- Fastest shaft of a toy's clockwork: a gear wheel drives it, and it carries the star wheel that sets the pace.
- Datum: middle of the motor, x = 0 along the shaft.
- Two steel plates, inner faces at x = ±4.6, 0.5 mm thick, with 1.2 mm holes.
- Driving wheel: 30 teeth, module 0.3, 20°, profile shift −0.3, at x = −1.3 to −0.9, 6.0 mm away. The shaft turns three times as fast.
- Star wheel: 0.5 mm thick, 1.75 mm bore, one face at x = 0. It takes sharp reversing knocks and must not slip.
- 900 rpm at most, 0.47 N mm, one drop of oil for life.
- The second plate is lowered over all the shaft ends at once, while bushes in the assembly nest hold the shafts upright to 0.25 mm.
- 100,000 a year.

Ten leaves at module 0.3 give the 3 to 1 step. Their shift of +0.3 matches the wheel and thickens the roots. I cut the pinion on the shaft: its root is 2.4 mm across, so a separate pinion would have a thin rim and one more joint.

The shaft is headed in brass, which runs quietly in steel, and the leaves are hobbed in its collar. The pinion is 1.8 mm long, from x = −1.8 to 0. It covers the driving wheel with 0.5 mm to spare behind and 0.9 ahead, and its end face locates the star.

The star sits on a 1.8 mm knurl, tight in its bore by 0.05 mm, and the knurl's end is staked over it to 2.2 mm against the knocks.

The body is 1.5 mm, and the pivots are 1.1 mm to keep friction low. Shoulders at ±4.4 leave 0.2 mm of end play each side. The pivots run on to ±7, 1.9 mm past the plates, so that the nest's bushes can hold them: with 0.1 mm of play in a 0.5 mm plate alone, a shaft could lean by about 2 mm. Held to 0.25 mm, they find their holes as the plate comes down, since their 0.3 mm chamfers and the play catch 0.35 mm.

The part in CadQuery (millimetres):

```python
"""Escape shaft. It is drawn along z, which is the brief's x, from the same zero."""

import math
import cadquery as cq

PLATE_IN = 4.6
PLAY, END_PLAY = 0.1, 0.2  # of pivots in their holes; at each shoulder of a shaft
MODULE, SHIFT = 0.3, 0.3
ESCAPE_LEAVES = 10
STAR_T = 0.5
SHAFT_D = 1.5
PIVOT_D = 1.1
KNURL_D = 1.8
PINION_L = 1.8
PIVOT_X = 7
RIVET_D, RIVET = 2.2, 0.3  # on the brass shafts, the end of the knurled seat is staked over its wheel
LEAD_IN = 0.3
SHOULDER_X = PLATE_IN - END_PLAY
STAR_X = 0


def polar(r, angle):
    return r * math.cos(math.radians(angle)), r * math.sin(math.radians(angle))


def tooth_flank(teeth, shift):
    """Radius and half angle along the involute flank of a tooth, from root to tip."""
    pitch, alpha = MODULE * teeth / 2, math.radians(20)
    base, root, tip = pitch * math.cos(alpha), pitch - MODULE * (1.25 - shift), pitch + MODULE * (1 + shift)
    involute = lambda a: math.tan(a) - a
    thick = MODULE * (math.pi / 2 + 2 * shift * math.tan(alpha))
    half = lambda r: math.degrees(thick / (2 * pitch) + involute(alpha) - involute(math.acos(min(base / r, 1))))
    return [(r, half(r)) for r in (root, base, (base + tip) / 2, tip)]


def gear(teeth, shift, z, length):
    """A gear with a tooth on +x."""
    flank = tooth_flank(teeth, shift)
    outline = cq.Workplane("XY", origin=(0, 0, z))
    for k in range(teeth):
        mid = 360 * k / teeth
        root, base, middle, tip = [polar(r, mid - half) for r, half in flank]
        root2, base2, middle2, tip2 = [polar(r, mid + half) for r, half in flank]
        outline = outline.moveTo(*root) if k == 0 else outline.lineTo(*root)
        outline = (
            outline.lineTo(*base)
            .threePointArc(middle, tip)
            .lineTo(*tip2)
            .threePointArc(middle2, base2)
            .lineTo(*root2)
        )
    return outline.close().extrude(length)


def shaft_profile(face_x, collar_d, collar_l, wheel_t):
    """Half section of a shaft with a collar that ends at face_x and a knurled seat beyond it."""
    r, tip, seat = SHAFT_D / 2, PIVOT_D / 2, KNURL_D / 2
    start, beyond = face_x - collar_l, face_x + wheel_t
    ends = [(0, PIVOT_X), (tip - LEAD_IN, PIVOT_X), (tip, PIVOT_X - LEAD_IN), (tip, SHOULDER_X), (r, SHOULDER_X)]
    rim = [(seat, beyond), (RIVET_D / 2, beyond), (RIVET_D / 2, beyond + RIVET), (r, beyond + RIVET)]
    middle = [(r, start), (collar_d / 2, start), (collar_d / 2, face_x), (seat, face_x), *rim]
    low = [(a, -z) for a, z in ends]
    return low + middle + ends[::-1]


shaft = (
    cq.Workplane("XZ")
    .polyline(shaft_profile(STAR_X, KNURL_D - PLAY / 2, PINION_L, STAR_T))
    .close()
    .revolve(360, (0, 0, 0), (0, 1, 0))
)

result = shaft.union(gear(ESCAPE_LEAVES, SHIFT, STAR_X - PINION_L, PINION_L))
```
